A helical pinion is held against its shaft's shoulder by one M6 x 20 countersunk screw, and this part passes the screw's pull to the pinion. It works inside a recess in the pinion's end, 28 mm across and 6.5 mm deep, around a 20 mm shaft whose end lies 0.5 mm below the recess's floor and has an M6 thread 18 mm deep. The teeth push the pinion along the shaft with up to 290 N at rated load, a beam slides past 1 mm outside the pinion's face, so nothing may stand out of the recess, and 300 are needed a year.

The pull has to reach the pinion, not the shaft. A disc of 26 mm spans the 20 mm bore and bears on the recess's floor around it, while the 0.5 mm gap keeps it off the shaft's end. It drops into the recess with 1 mm to spare all round.

At 6 mm thick it stays 0.5 mm inside the pinion's face. The 90 degree countersink opens to 13.44 mm, so the screw's head lies flush, and 2.6 mm of straight hole is left beneath the cone. The screw then has 20 - 6 - 0.5 = 13.5 mm in the shaft, more than twice its diameter.

C45 bar is turned, countersunk and parted off, faced on the back and blackened.

CAD program (FreeCAD, mm):

```python
"""End washer."""

import FreeCAD as App
import Part
from FreeCAD import Vector

CLEARANCE = {3: 3.4, 4: 4.5, 5: 5.5, 6: 6.6, 8: 9}
EDGE = 0.5  # chamfer on the washer's outer edges
WASHER_D = 26
WASHER_T = 6
PINION_SCREW = (6, 20)
SUNK_HEAD = (13.44, 4)  # ISO 10642 M6: across, key

washer = Part.makeCylinder(WASHER_D / 2, WASHER_T)
washer = washer.makeChamfer(EDGE, [e for e in washer.Edges if isinstance(e.Curve, Part.Circle)])

hole_r = CLEARANCE[PINION_SCREW[0]] / 2
sink_r = SUNK_HEAD[0] / 2
sink_depth = sink_r - hole_r  # 90 degree countersink
washer = washer.cut(Part.makeCylinder(hole_r, WASHER_T + 2, Vector(0, 0, -1)))
washer = washer.cut(Part.makeCone(hole_r, sink_r, sink_depth, Vector(0, 0, WASHER_T - sink_depth)))

result = washer
Part.show(result)
```
